- The hub on which one arm of a mower's lift frame turns; two per machine, 400 a year.
- Along the pivot, measured from the machine's centreline: fixed lugs have their inner faces at 222 and 306 mm. The arm, 16 thick, lies from 286 to 302 and is welded to this hub.
- The arm's end is rounded at about 45 mm from the pivot's axis.
- A 25 mm pin runs through on two bought wrapped bushes, 25 bore, 28 outside, 25 long, pressed in.
- Worst load 30 kN across the pin, brought in by the arm when the machine pushes one end of its tool into a stump.
- Swings through 38 degrees, slowly, in mud and water.
- Both hubs of a frame must line up.

Because the arm sits near one lug, its load falls almost wholly on the outer bush: 30 kN / (25 × 25 mm) = 48 MPa, which a wrapped bush bears at slow swings. The inner bush keeps the arm from tilting, so I set the two as far apart as the lugs allow. The hub is 82 mm long, with 1 mm of play at each lug.

It is turned from S355, which welds well to the arm. Outside it is 56 mm, which leaves a wall of 14 round the bushes and about 17 mm of arm round the hub. It stands 3 mm out of the arm's outer face, where a weld can run.

Welding pulls a bore out of round and out of line. The 28 mm bore is therefore finished afterwards, both hubs in one setting. A hub turned to 28 mm at once would leave nothing to cut, so before welding it is bored to 26 mm only, which leaves 1 mm a side. The bore's ends are chamfered by 2 mm; of that, 1 mm is left at 28 mm and leads the bushes in.

The part in build123d (millimetres):

```python
"""Lift boss as turned for welding; its bore is finished to 28 afterwards.

z runs outward along the pivot from the inner end, which lies 223 mm from the machine's centreline.
"""

import math
from build123d import *

LEAD_IN = 1
LIFT_BUSH = (25, 28, 25)
BORE_STOCK = 1  # left on each side of the bore, and cut after welding with both hubs in one setting
LUG_X, LUG_T = (217, 311), 10  # middles of the two lugs on each side


def outline(points, radius=0):
    """The face of a polygon. A point is (u, v), or (u, v, corner radius)."""
    corners, edges = [Vector(p[0], p[1]) for p in points], []
    ends = []
    for k, point in enumerate(points):
        here, r = corners[k], point[2] if len(point) > 2 else radius
        a, b = (corners[k - 1] - here).normalized(), (corners[(k + 1) % len(points)] - here).normalized()
        half = math.radians(a.get_angle(b)) / 2
        ends.append((here + a * r / math.tan(half), here + b * r / math.tan(half)))
        if r:
            edges.append(Edge.make_three_point_arc(ends[k][0], here + (a + b).normalized() * (r / math.sin(half) - r), ends[k][1]))
    edges += [Edge.make_line(ends[k - 1][1], ends[k][0]) for k in range(len(points)) if (ends[k - 1][1] - ends[k][0]).length > 1e-6]
    return Face(Wire(edges))


def lathe(profile):
    """Revolves a half section of (radius, z) points about z."""
    revolve(Plane.XZ * outline(profile), Axis.Z)


BOSS_X = (LUG_X[0] + LUG_T / 2 + 1, LUG_X[1] - LUG_T / 2 - 1)
BOSS_D = 56
bore = LIFT_BUSH[1] - 2 * BORE_STOCK
mouth = LEAD_IN + BORE_STOCK  # the bore's chamfer, of which LEAD_IN is left at the finished size
outside = BOSS_D
length = BOSS_X[1] - BOSS_X[0]

with BuildPart() as tube:
    lathe([(bore / 2 + mouth, 0), (outside / 2 - LEAD_IN, 0), (outside / 2, LEAD_IN), (outside / 2, length - LEAD_IN), (outside / 2 - LEAD_IN, length), (bore / 2 + mouth, length), (bore / 2, length - mouth), (bore / 2, mouth)])

result = tube.part
```
